Please design the cross plate that stiffens the welded box beam of a two-station welding positioner. Six go into each beam, 720 a year, all alike. Take the centre of the beam's cable duct as datum. The duct is a 76 mm tube that runs lengthwise through every plate and is welded to it. The floor lies 130 mm below the datum and the deck 132 mm above. The leaning side plates are 400.6 mm either side of centre at the floor and 330.4 mm at the deck. Long seams join the beam's plates at all four corners. The worst-placed plates stand over the turning hub, and each takes 2.45 kN of payload down, acting up to 1,020 mm out from the beam's centre. The station's own fixture frame, drive and wing add up to about 2.2 kN, some 870 mm out. The beam is stress relieved after welding and is closed in use.

The plate has to keep the box square and carry payload and dead weight, about 4.65 kN, inward to the hub, so it fills the whole trapezoid, and the two over the hub are welded on every side. I cut it by laser from 8 mm S355, which welds readily to the rest of the beam.

The middle hole is 78 mm, 2 mm wider than the duct. The duct's own 76 mm would leave the tube no play, though it has to slide through three plates in a row and may itself be some 0.8 mm oversize. The weld round the duct closes the gap of about 1 mm. Two 150 mm holes at 200 mm either side take out 1.1 kg each. The section through one of them is the weak one: the moment there is 2,450 x 0.82 + 2,200 x 0.67 = 3.5 kN m, and the 56 mm or so of plate left above and below gives about 47 MPa, even without help from deck and floor.

The four corners are cut off by 20 mm, so that the plate's fillets stop short of the beam's corner seams. There are no bends and no machining.

The model, in CadQuery:

```python
"""Diaphragm."""

from math import cos, radians, sin, tan
import cadquery as cq

AXIS_X, AXIS_Z = 870, 920  # station axes, from the hub's turning axis and from the workshop floor

RISE = 15  # of the wings; the beam's sides lean in by as much
WING_REACH = 510
BEAM_TOP, BEAM_BOTTOM, DECK_T, FLOOR_T, WEB_T = 925, 645, 8, 10, 8
SIDE_T = 12
ROOT_X, ROOT_Z = AXIS_X - WING_REACH * cos(radians(RISE)), AXIS_Z - WING_REACH * sin(radians(RISE))
BEAM_MIDDLE = (BEAM_TOP + BEAM_BOTTOM) / 2
DUCT_D = 76
DUCT_HOLE = DUCT_D + 2  # the duct slides through three plates in a row; its weld closes the gap
LIGHTENING_D = 150
LIGHTENING_X = 200
SNIPE = 20


def beam_half_width(z):
    """Between the leaning side plates."""
    return ROOT_X - SIDE_T / cos(radians(RISE)) - (z - ROOT_Z) * tan(radians(RISE))


def beam_section():
    low, high = BEAM_BOTTOM + FLOOR_T, BEAM_TOP - DECK_T
    return [(side * beam_half_width(z), z - BEAM_MIDDLE) for side, z in ((-1, low), (1, low), (1, high), (-1, high))]


section = beam_section()
outline = cq.Sketch().polygon(section + section[:1]).vertices().chamfer(SNIPE).reset()

diaphragm = (
    cq.Workplane("XY")
    .placeSketch(outline)
    .extrude(WEB_T)
    .faces(">Z")
    .workplane(origin=(0, 0, 0))
    .hole(DUCT_HOLE)
    .pushPoints([(-LIGHTENING_X, 0), (LIGHTENING_X, 0)])
    .hole(LIGHTENING_D)
)

result = diaphragm
```
